Two small servo motors sit in a cast box beside a welding robot's wrist. The lid shuts the box and is taken off to reach their plugs.
- Mouth of the box: 123.2 × 85.2 mm outside, with corners of about 7 mm.
- Eight M4 threads from the middle of the mouth: at ±55.5 and 0 along, by ±36.5 and 0 across, leaving out the centre.
- A rubber gasket, 1 mm thick, must be squeezed to 0.8 mm all round, also between screws.
- IP65, with spatter from outside.
- Mass counts, since the box is more than half a metre out from the elbow.

The gasket decides this lid. Between two screws, 55.5 mm apart, the rubber pushes the edge up, and with only 0.2 mm of squeeze a thin sheet would lose much of it. Stiffness goes with the cube of thickness, so 5 mm is about 16 times as stiff as 2 mm.

In steel that would weigh 400 g. In 5052 aluminium it is 140 g, and the wrist carries it all day, so I take aluminium.

A plain flat plate needs no folded rim or ribs: it is laser-cut to 123 × 85 mm with 7 mm corners, then painted. The eight holes are 4.5 mm, and they keep at least 3.3 mm of metal to the edge.

The model, in build123d:

```python
"""Motor box cover. The middle of the box's mouth is at x = 558.5, y = 65.5. The lid's outer face is on z = 0, and the gasket's side on z = 5."""

import math
from build123d import *

CLEAR = {2.5: 2.9, 3: 3.4, 4: 4.5, 5: 5.5, 6: 6.6, 8: 9, 10: 11}
MOTOR_BOX_LID, MOTOR_BOX_LID_T = (497, 620, 23, 108, 7), 5
MOTOR_BOX_SCREWS = [(558.5 + 55.5 * i, 65.5 + 36.5 * k) for i in (-1, 0, 1) for k in (-1, 0, 1) if i or k]


def flanks(rounds):
    """The outward normal of the straight after each round."""
    normals = []
    for (u, v, r), (u2, v2, r2) in zip(rounds, rounds[1:] + rounds[:1]):
        angle = math.atan2(v2 - v, u2 - u) - math.acos((r - r2) / math.hypot(u2 - u, v2 - v))
        normals.append(Vector(math.cos(angle), math.sin(angle)))
    return normals


def corners(points):
    """The rounds of a polygon with rounded corners."""
    normals, rounds = flanks([(u, v, 0) for u, v, _ in points]), []
    for k, (u, v, r) in enumerate(points):
        a, b = normals[k - 1], normals[k]
        r = math.copysign(r, a.cross(b).Z)
        centre = Vector(u, v) - (a + b) * (r / (1 + a.dot(b)))
        rounds.append((centre.X, centre.Y, r))
    return rounds


def oblong(u0, u1, v0, v1, r=0):
    return corners([(u0, v0, r), (u1, v0, r), (u1, v1, r), (u0, v1, r)])


def disc(r, centre=(0, 0)):
    return [(*centre, r)]


def outline(rounds, inset=0):
    """The face inside a list of rounds, smaller by inset all round."""
    if len(rounds) == 1:
        u, v, r = rounds[0]
        return Face(Wire([Edge.make_circle(r - inset, Plane((u, v, 0)))]))
    normals, ends, edges = flanks(rounds), [], []
    for k, (u, v, r) in enumerate(rounds):
        a, b, centre = normals[k - 1], normals[k], Vector(u, v)
        if r * (r - inset) <= 0:
            ends.append((centre + (a + b) * ((r - inset) / (1 + a.dot(b))),) * 2)
        else:
            ends.append((centre + a * (r - inset), centre + b * (r - inset)))
    for k, (start, end) in enumerate(ends):
        if (end - start).length > 1e-6:
            edges.append(Edge.make_tangent_arc(start, Vector(-normals[k - 1].Y, normals[k - 1].X), end))
        onward = ends[(k + 1) % len(ends)][0]
        if (onward - end).length > 1e-6:
            edges.append(Edge.make_line(end, onward))
    return Face(Wire(edges))


def holes(spots, d):
    return [disc(d / 2, spot) for spot in spots]


def panel(plane, rounds, t, cutouts=()):
    """A flat of sheet that lies on the plane."""
    extrude(plane * Face(outline(rounds).outer_wire(), [outline(c).outer_wire() for c in cutouts]), t, dir=plane.z_dir)
    return plane


with BuildPart() as cover:
    panel(Plane.XY, oblong(*MOTOR_BOX_LID), MOTOR_BOX_LID_T, holes(MOTOR_BOX_SCREWS, CLEAR[4]))

result = cover.part
```
